Staff hook a towing robot to ordinary carts by dropping this part over the cart's end rail. 60 a year.

Datum: tow axis, horizontal; x aft from this part's front face, z up.
- Cart rail: 40 to 60 thick, up to 60 deep.
- Front: a swivel housing, 50 diameter, is welded on around the tow axis. Its bearing is greased from inside this part.
- Rear: a threaded boss, 26 diameter, is welded on at the tow axis. An M12 clamp screw runs through it and pushes a 50 mm pad, 12 thick, against the rail.
- A hand screw, M10 x 100, closes the opening under the rail.
- Loads: 3,000 N pull through the clamp; about 780 N m about the vertical when the robot's tyres slide.
- Used by hand, in gloves, outdoors.

An upside-down U does the job: one 8 mm S235 sheet, laser cut, with two bends of 10 mm inside radius. The gap is 76 mm, a 60 mm rail plus the pad and 4 mm of air. The roof's underside is 38 mm above the tow axis, and the lock screw 39 mm below it leaves 72 mm between them. A square-edged rail held flat against the front leg can't rise into the 10 mm bend, so it has only 62 mm, 2 mm more than the deepest rail needs. With the screw 6 mm higher, a 60 mm deep rail would be 4 mm too deep for it to go in. The lock screw threads into the front leg and passes freely through the rear one, 40 mm to one side. A 13.5 mm hole in each leg, on the axis, lets grease in at the front and the clamp screw through behind.

The pull bends the rear leg: 3,000 x 42 / 1,280 = 98 MPa over its 120 mm width.

The sideways case is the weak spot. The pad swivels, so its push stays on the screw's axis, 60 mm from the leg's edge. There 780 N m puts 13 kN on the clamp, or about 430 MPa in a free leg. The lock screw must therefore be shut, to tie the legs together, and this case needs a proof test.

The part in OpenSCAD (millimetres):

```openscad
// Cart saddle. Drawn on its side: x aft from its front face, y up.

$fn = 96;
eps = 0.01;

// ISO 273 clearance holes
CLEAR_10 = 11;
CLEAR_12 = 13.5;

// for cart rails 40 to 60 thick and up to 60 deep
SADDLE_T = 8;
SADDLE_GAP = 76;
SADDLE_W = 120;
SADDLE_TOP = 42;  // middle of the sheet
SADDLE_LEG = -56;
SADDLE_L = SADDLE_GAP + 2 * SADDLE_T;
SADDLE_R = 10;  // inside radius of the bends
LOCK_AT = [40, -39];  // passes under a rail 60 deep that stops below the roof's bend
LOCK_D = 10;

// An arch with rounded top corners, set in from the saddle's outer faces.
module arch(inset, r, bottom) {
    top = SADDLE_TOP + SADDLE_T / 2 - inset;
    hull() {
        for (x = [inset + r, SADDLE_L - inset - r])
            translate([x, top - r]) circle(r);
        translate([inset, bottom]) square([SADDLE_L - 2 * inset, 1]);
    }
}

// The section of the folded sheet.
module folded_section() {
    difference() {
        arch(0, SADDLE_R + SADDLE_T, SADDLE_LEG);
        arch(SADDLE_T, SADDLE_R, SADDLE_LEG - eps);
    }
}

// A hole through the leg whose middle is at x.
module leg_hole(x, y, z, d) {
    translate([x, y, z])
        rotate([0, 90, 0])
            cylinder(d = d, h = SADDLE_T + 2, center = true);
}

module saddle() {
    across = LOCK_AT[0];
    low = LOCK_AT[1];
    difference() {
        linear_extrude(height = SADDLE_W, center = true) folded_section();
        for (leg = [[SADDLE_T / 2, LOCK_D], [SADDLE_L - SADDLE_T / 2, CLEAR_10]]) {
            // greases the swivel in front; passes the clamp screw behind
            leg_hole(leg[0], 0, 0, CLEAR_12);
            leg_hole(leg[0], low, -across, leg[1]);
        }
    }
}

saddle();
```
